A hardened, ground rod of 11.95 mm moves up and down through an aluminium gripper body and needs a bearing there.

- Motion: 14.3 mm strokes at up to 170 mm/s, greased from above.
- Side load: 1,350 N at 6 bar, 1,800 N at 8 bar, whenever only one jaw touches the work. It crosses the rod's axis between Z -17 and Z 2.
- Datum: the floor of the jaw guide, Z 0, on the rod's axis. The jaws slide across this floor, so nothing may stand above it.
- Access is from above only, through an opening 19 mm in diameter. The body's seat will be bored to suit, then hard-anodised, which closes it by 0.03 mm.
- From Z -11.2 down lies the rod seal's room, 16 mm in diameter. The bearing must shut the seal in.
- It has to stay put without screws; there is no room for heads.
- Quantity: 1,200 a year.

The outside must be over 16 mm to cap the seal's room and under 19 mm to pass the opening. I take 18 mm, which leaves a shoulder 1 mm wide, before chamfers, to press against. The ring is turned to 18.04 mm for a press fit in a seat bored to 18 mm; the anodic coat closes that to 17.97 mm, so the press is 0.07 mm.

It is 11 mm long, so it ends 0.2 mm below the floor, out of the jaws' way. With 0.3 mm chamfers, 10.4 mm of bore carries load: 1,800 ÷ (12 × 10.4) = 14 MPa on average at 8 bar. Greased phosphor bronze on a hardened rod takes that; the load passes up to 2.2 mm above the ring and up to 5.8 mm below it, and the edge nearer to it then carries more, so wear at both edges needs a test.

The bore is turned to 12.03 mm, because pressing the ring in closes it to about 12.00 mm. That leaves 0.05 mm on the rod. The chamfers at all four edges lead in both the ring and the rod.

CAD program (build123d, mm):

```python
"""Rod bush. z counts from its lower end, which sits at Z -11.2 in the body."""

from collections import namedtuple
from build123d import *

Seat = namedtuple("Seat", "d depth")
ON_BASE = (Align.CENTER, Align.CENTER, Align.MIN)
LEAD = 0.3  # chamfer on all four edges
ROD_SIZE = 12
BUSH_LENGTH, BUSH_SUNK, BUSH_PRESS = 11, 0.2, 0.04  # the anodic coat adds 0.03 to the press
BUSH_BORE = ROD_SIZE + 0.03  # as turned; the press closes it to the rod's size
BUSH_SEAT = Seat(18, BUSH_LENGTH + BUSH_SUNK)

with BuildPart() as bush:
    Cylinder((BUSH_SEAT.d + BUSH_PRESS) / 2, BUSH_LENGTH, align=ON_BASE)
    Hole(BUSH_BORE / 2)
    chamfer(bush.edges().filter_by(GeomType.CIRCLE), LEAD)

result = bush.part
```
